- Seals the rim of a moulded air duct to the flat sheet that closes it, so that damp barn air stays out of the electronics beside it.
- Datum: middle of the duct; X along, Y across, symmetric about Y 0.
- The wall's outer face runs through (110, 76), (78, 76), (54, 35), (-66, 35), (-90, 76) and (-110, 76), with corner radius 10. The wall is 2 mm thick.
- Flat bridges cross the duct outward from X ±110.
- Gap between rim and sheet when closed: 2 mm.
- Screw ears, 6.4 mm across: (60.5, ±57), (-72.5, ±57), (±119.5, ±50).
- A filter passes the sheet at X 83 to 97.5, within Y ±70.5.
- Gas sensors share the air, so no silicone.
- The sheet is taken off now and then.
- 1,000 a year.

The sheet is thin and held at eight points, so the seal must close under little force: soft closed-cell EPDM foam, which gives off no silicone. Its adhesive face sticks to the sheet, so it lifts off with it.

Strips would leave butt joints at every corner, each a leak. I die cut one jointless ring instead. The foam it wastes from the middle is cheap next to the labour of laying strips.

It is 3 mm thick, and the 2 mm gap squeezes it by a third. The strip is 6 mm wide and centred on the 2 mm wall, so it overlaps the wall by 2 mm on each side. More width would not fit: its outer edge clears the screw ears by only about 0.3 mm, and its inner edge passes the filter's slot by 1.5 mm. At the ends it lies on the bridges from X 110 to 116.

CAD program (CadQuery, mm):

```python
"""Deck gasket. One closed ring on the duct's walls and bridges."""

import cadquery as cq

CASE_L = 273
CASE_W = 172
DUCT_WALL = 2
DUCT_R = 10
DUCT_NECK, DUCT_MOUTH, FAN_ROOM = (54, 35), (78, 76), 12  # the waist is longer toward -X, where a fan stands in the duct
BRIDGE_X = 110
STRIP_W, STRIP_T = 6, 3


def both_funnels(upper):
    """These points of the quarter at +X, +Y, and their like in the other three quarters, anticlockwise."""
    side = [*upper[::-1], *[(-x - FAN_ROOM, y) for x, y in upper]]
    return side + [(x, -y) for x, y in side[::-1]]


def hourglass(grow):
    """The duct's plan, run on past both bridges: a waist between two mouths."""
    points = both_funnels([DUCT_NECK, DUCT_MOUTH, (CASE_L / 2, DUCT_MOUTH[1])])
    plan = cq.Wire.makePolygon([cq.Vector(x, y, 0) for x, y in points], close=True)
    plan = plan.fillet2D(DUCT_R, [v for v in plan.Vertices() if abs(v.X) < BRIDGE_X])
    return cq.Workplane("XY").add(plan).toPending().offset2D(grow)


def plate(grow, end):
    """The hourglass as a plate, cut off square at both ends."""
    return (
        hourglass(grow)
        .extrude(STRIP_T)
        .intersect(cq.Workplane("XY").box(2 * end, CASE_W, STRIP_T, centered=(True, True, False)))
        .edges("|Z and (<X or >X)")
        .fillet(1)
    )


outer = plate((STRIP_W - DUCT_WALL) / 2, BRIDGE_X + STRIP_W)
inner = plate((-STRIP_W - DUCT_WALL) / 2, BRIDGE_X)

result = outer.cut(inner)
```
